A pilot's camera of 3.3 g hangs between two of these in the nose of a racing quadcopter, and is tilted by hand up to 40° and must then stay put through vibration and knocks. Each is carried by an upright standoff, 3.5 mm in diameter and 20 mm long between two plates; from its axis, the camera's flat side lies 5.25 mm inboard, and the M2 thread on which it tilts, 3 mm deep, is 8.5 mm to the rear and normally at half the standoff's height, though pilots like to shift it a few millimetres. The maker needs 2,000 a year, half for each side.

Friction has to hold the tilt, and a soft part gives it while sparing the camera in a crash. I choose TPU, moulded so that the grip on the standoff is repeatable.

The bore is 3.35 mm, so it stretches 0.15 mm over the standoff. A slot 5.6 mm high, open to the front, leaves two full rings 2.5 mm high. They grip at the top and bottom of the bracket and steady it against tipping, yet still slide by hand. At 10.6 mm high, the bracket itself leaves 4.7 mm of travel up or down from the middle.

From the rings a solid arm runs back past the pivot. The screw's head sits in a counterbore on 3.5 mm of TPU, so an M2 x 6 screw reaches 2.5 mm into the camera and squeezes the bracket against its side. That face has no draft, so it lies flat on the camera. The shape is the same above and below its middle, so one bracket, turned over, fits the other side.

CAD program (CadQuery, mm):

```python
"""Camera bracket. Round the nose standoff at the origin. Turned over, it serves the other side."""

import cadquery as cq

STANDOFF_D = 3.5
M2_CLEAR = 2.2
HEAD_SEAT = 4.2
NOSE_POST = (12.25, -78)
DRAFT = 0.5
SLEEVE_D, SLEEVE_BORE = 6.4, STANDOFF_D - 0.15  # each ring stretches over its standoff, and slides on it under about 8 N
CAMERA_WIDE = 14
CAMERA_Y = -69.5
BRACKET_HIGH, BRACKET_SLOT, BRACKET_BACK, BRACKET_THICK, BRACKET_GRIP = 10.6, 5.6, -63, 5.6, 3.5

inner, back, pivot = CAMERA_WIDE / 2 - NOSE_POST[0], BRACKET_BACK - NOSE_POST[1], CAMERA_Y - NOSE_POST[1]
ring = SLEEVE_D / 2
corners = [
    (ring, 0),
    (inner + BRACKET_THICK, back),
    (inner - 0.1, back),
    (inner - 0.1, pivot - 3),
    (-ring * 0.94, -ring * 0.34),
]
outline = (
    cq.Sketch()
    .polygon(corners + corners[:1])
    .vertices("<X and (not >Y)")
    .fillet(2)
    .reset()
    .vertices(">Y")
    .fillet(1)
    .reset()
    .circle(ring)
    .clean()
)

bracket = (
    cq.Workplane("XY")
    .placeSketch(outline)
    .extrude(BRACKET_HIGH / 2, taper=DRAFT)
    .mirror("XY", union=True)
)

# the face that grips the camera has no draft
bracket = bracket.cut(cq.Workplane("YZ", origin=(inner, 0, 0)).rect(4 * back, 2 * BRACKET_HIGH).extrude(-1))

bracket = bracket.cut(cq.Workplane("XY").circle(SLEEVE_BORE / 2).extrude(BRACKET_HIGH, both=True))
bracket = bracket.cut(
    cq.Workplane("XY")
    .box(2 * SLEEVE_D, SLEEVE_D, BRACKET_SLOT, centered=(True, False, True))
    .translate((0, -0.3 - SLEEVE_D, 0))
)
bracket = (
    bracket.copyWorkplane(cq.Workplane("YZ", origin=(inner + BRACKET_GRIP + 4, 0, 0)))
    .pushPoints([(pivot, 0)])
    .cboreHole(M2_CLEAR + 0.2, HEAD_SEAT, 4)
)

result = bracket
```
